- Closes the propeller end of an oil-filled underwater motor and carries the shaft's thrust bearings.
- Datum: motor axis and the tube's end face, z into the motor.
- Tube: bore 84.4 to z = 9.5, then narrowing over 2 to 83, and again from z = 20.5, to 82. Three 4.2 screw holes at z = 6, at 90, 210 and 330 degrees.
- Two bearings, 12 x 28 x 8, side by side from z = -4 to 12. The shaft behind them is 17 across.
- Outside, an end cone with a 44 pilot bore, 4 deep, and its own O-ring there. Three M4 x 20 hold it on a 64 circle, at 30, 150 and 270 degrees, through 10 of metal.
- The motor's windings begin at z = 27.
- Thrust 100 N both ways; oil 0.3 bar over the sea.
- Six a year.

Bearing seat, pilot and seal must share one axis, so the part is turned from 6061, with the screw holes drilled after.

The bearings sit in a 28 bore, 16 deep, against a shoulder. The bore through that shoulder is 24, which clears the 17 shaft and lets oil through. The bearing seat reaches 4 out of the tube inside a 43.94 spigot, and this same spigot centres the cone and seats its O-ring. The part ends at z = 20, 0.5 short of the tube's step to 82 and 7 short of the windings.

The outside follows the stepped tube: 84.34 at the mouth, 82.94 further in. The O-ring groove lies on the smaller step, so the ring passes the tube's screw holes unsqueezed. It leaves 1.95 to the tube's bore for 2.5 cord, a squeeze of 22 %.

The radial and axial M4 threads are 60 degrees apart, so they never meet. The part is anodised, but spigot and threads stay bare to bond the motor's body together.

CAD program (build123d, mm):

```python
"""Rear support. Carries the two thrust bearings, 12 x 28 x 8.
z runs into the motor along its axis; the tube's end face is at z = 65."""

import math
from collections import namedtuple
from build123d import *

PORT_THREAD, SLEEVE_THREAD, POWER_SLEEVE_THREAD = 11.11, 15.88, 19.05  # 7/16-20, 5/8-18 and 3/4-16 UNF
BODY_Z = 65
SUPPORT_R = 41.5
SUPPORT_L = 20
THRUST_Z = 61
PILOT_R = 22
MOUTH_R = 42.2
MOUTH_L = 9.5
TUBE_SCREW_ZS, TUBE_SCREW_ANGLES, CONE_SCREW_ANGLES = (71, 226), (90, 210, 330), (30, 150, 270)
CONE_SCREW_R = 32
PITCH = {3: 0.5, 4: 0.7, 5: 0.8, 6: 1, 8: 1.25, 10: 1.5, PORT_THREAD: 1.27, SLEEVE_THREAD: 1.41, POWER_SLEEVE_THREAD: 1.59}
Arc = namedtuple("Arc", "r z radius")
Bore = namedtuple("Bore", "at along d depth thread thread_depth pitch reamed", defaults=(0, 0, 0, False))


def sin(a):
    return math.sin(math.radians(a))


def cos(a):
    return math.cos(math.radians(a))


def polar(r, a, *z):
    return (r * cos(a), r * sin(a), *z)


def tapped(at, along, size, depth, pitch=0, through=False):
    pitch = pitch or PITCH[size]
    return Bore(at, along, round(size - pitch + 0.04, 1), depth + (0 if through else 3 * pitch), size, depth, pitch)


def drill(bores):
    """Sinks the holes into the part that is being built."""
    cutters = [Solid.make_cylinder(b.d / 2, b.depth, Plane(b.at, z_dir=b.along)) for b in bores if b.depth > b.thread_depth]
    threads = [Solid.make_cylinder(b.thread / 2, b.thread_depth, Plane(b.at, z_dir=b.along)) for b in bores if b.thread]
    for cutter in threads + cutters:
        add(cutter, mode=Mode.SUBTRACT)


def turned(*corners):
    """Half section about z. A corner is (r, z), (r, z, chamfer), or an Arc that ends there."""
    with BuildSketch(Plane.XZ) as half:
        with BuildLine():
            for a, b in zip(corners, corners[1:] + corners[:1]):
                RadiusArc(a[:2], b[:2], b.radius) if isinstance(b, Arc) else Line(a[:2], b[:2])
        make_face()
        for c in corners:
            if len(c) == 3 and not isinstance(c, Arc):
                chamfer(half.vertices().sort_by_distance((c[0], c[1], 0))[0], c[2])
    return half.sketch


SMALL_GLAND = 1.95
SMALL_GLAND_W = 3.3
SMALL_GLAND_IN = 3.7
SUPPORT_FIT, MOUTH_FIT, LAND_L = SUPPORT_R - 0.03, MOUTH_R - 0.03, MOUTH_L - 0.5


def tube_screw_bores(z):
    return [tapped(polar(MOUTH_FIT, a, z), polar(-1, a, 0), 4, 8) for a in TUBE_SCREW_ANGLES]


REAR_SUPPORT_BORES = tube_screw_bores(TUBE_SCREW_ZS[0]) + [tapped(polar(CONE_SCREW_R, a, BODY_Z), (0, 0, 1), 4, 12) for a in CONE_SCREW_ANGLES]

end = BODY_Z + SUPPORT_L
groove = end - SMALL_GLAND_IN
with BuildPart() as support:
    revolve(turned((14, THRUST_Z, 0.3), (PILOT_R - 0.03, THRUST_Z, 0.5), (PILOT_R - 0.03, BODY_Z), (MOUTH_FIT, BODY_Z, 0.3),
                   (MOUTH_FIT, BODY_Z + LAND_L), (SUPPORT_FIT, BODY_Z + LAND_L + 1), (SUPPORT_FIT, groove - SMALL_GLAND_W),
                   (SUPPORT_R - SMALL_GLAND, groove - SMALL_GLAND_W), (SUPPORT_R - SMALL_GLAND, groove), (SUPPORT_FIT, groove), (SUPPORT_FIT, end, 0.8),
                   (12, end, 0.5), (12, THRUST_Z + 16), (14, THRUST_Z + 16)), Axis.Z)
    drill(REAR_SUPPORT_BORES)

result = support.part
```
